- Job: close the open side of a cabinet's folded corner post, and carry the screws for shelves, glass and top rail.
- Datum: middle of the post's 21 mm wide hollow, at mid-height of this piece; x points to the cabinet's outside.
- Post: runs from z = -450 to 445. Its 0.8 mm inner wall, at -x, has notches 20.4 mm long and 1.5 deep at z = ±415. The piece is welded in.
- Shelf clips, 13 mm wide: M4 screws at z = ±80, ±140 and ±200, each loaded with 56 N on a 14 mm ledge (a quarter of 200 N on the shelf and the shelf's own 25 N).
- Top rail: one M4 screw, 420 mm toward the cabinet's top, lifting with 80 N.
- Glass retainers: ST2.9 tapping screws at x = -0.5, z = 0 and ±345.
- The glass and its liner fill the space in front of the piece beyond x = 4.5.
- Posts come in two hands. One piece must serve both, standing upside down in one of them, and must not go in back to front.
- 12,000 a year, in a coated cabinet.

This can stay a flat piece, so it is laser cut from DC01 and needs no bending. The thickness comes from the tapping screws: their pitch is 1.1 mm, so 1.5 mm gives 1.4 turns where 0.8 mm would give less than one. The M4 screws get rivet nuts in 6.2 mm holes, set after the powder coat.

The M4 holes lie at x = -3. A 13 mm clip then ends at 3.5, 1 mm short of the liner; on the centre line it would run into it.

All holes are mirrored about mid-height, including a second top rail hole that stays empty, so the strip works either way up. Two tabs, 20 mm long and 0.8 proud, stand on the inner edge only. They drop into the post's notches and set the height. Turned back to front, they meet the wall without notches and the strip will not seat. It is 21 mm wide and 888 long, just inside the post's ends.

CAD program (FreeCAD, mm):

```python
"""Post strip. Closes a post, and carries the shelf clips and the glass retainers; it fits either way up, but only with its tabs inward."""

import FreeCAD as App
import Part
from FreeCAD import Vector

BOTH = (-1, 1)
FLOOR_Z, LOWER_BAY, MIDDLE_BAY = 150, 295, 280
SHELF_Z = (FLOOR_Z + LOWER_BAY, FLOOR_Z + LOWER_BAY + MIDDLE_BAY)
EDGE = 20  # folded edge of the top and the shelves
SHEET, PLATE = 0.8, 1.5  # thickness of panels and frames, and of fittings
M4_SEAT = 6.2
TAPPING_PILOT = 2.4
TUBE = 20
SOCKET = TUBE / 2 + 0.5  # half the hollow of a post, with play for the folds and the coat
HOLE_X, HOLE_PITCH, HOLE_DROP = -3, 60, 15  # three rivet nuts for each shelf, the middle one in use
HOLE_Z = [s * MIDDLE_BAY / 2 + i * HOLE_PITCH for s in BOTH for i in (-1, 0, 1)]  # from the strip's middle
STRIP_L, STRIP_Z = 888, sum(SHELF_Z) / 2 - EDGE - HOLE_DROP
TAB_L = 20
TAB_Z = (-415, 415)
RETAINER_X, RETAINER_Z = -0.5, (-345, 0, 345)  # three small screws in each strip hold the pane's retainers
LUG_Z = 970


def hole(diameter, x, z):
    return Part.makeCylinder(diameter / 2, PLATE, Vector(x, 0, z), Vector(0, 1, 0))


strip = Part.makeBox(2 * SOCKET, PLATE, STRIP_L, Vector(-SOCKET, 0, -STRIP_L / 2))
tabs = [Part.makeBox(SHEET, PLATE, TAB_L, Vector(-SOCKET - SHEET, 0, z - TAB_L / 2)) for z in TAB_Z]
holes = [hole(M4_SEAT, HOLE_X, z) for z in (*HOLE_Z, LUG_Z - STRIP_Z, STRIP_Z - LUG_Z)]
holes += [hole(TAPPING_PILOT, RETAINER_X, z) for z in RETAINER_Z]
strip = strip.multiFuse(tabs).removeSplitter().cut(holes)

result = strip
Part.show(result)
```
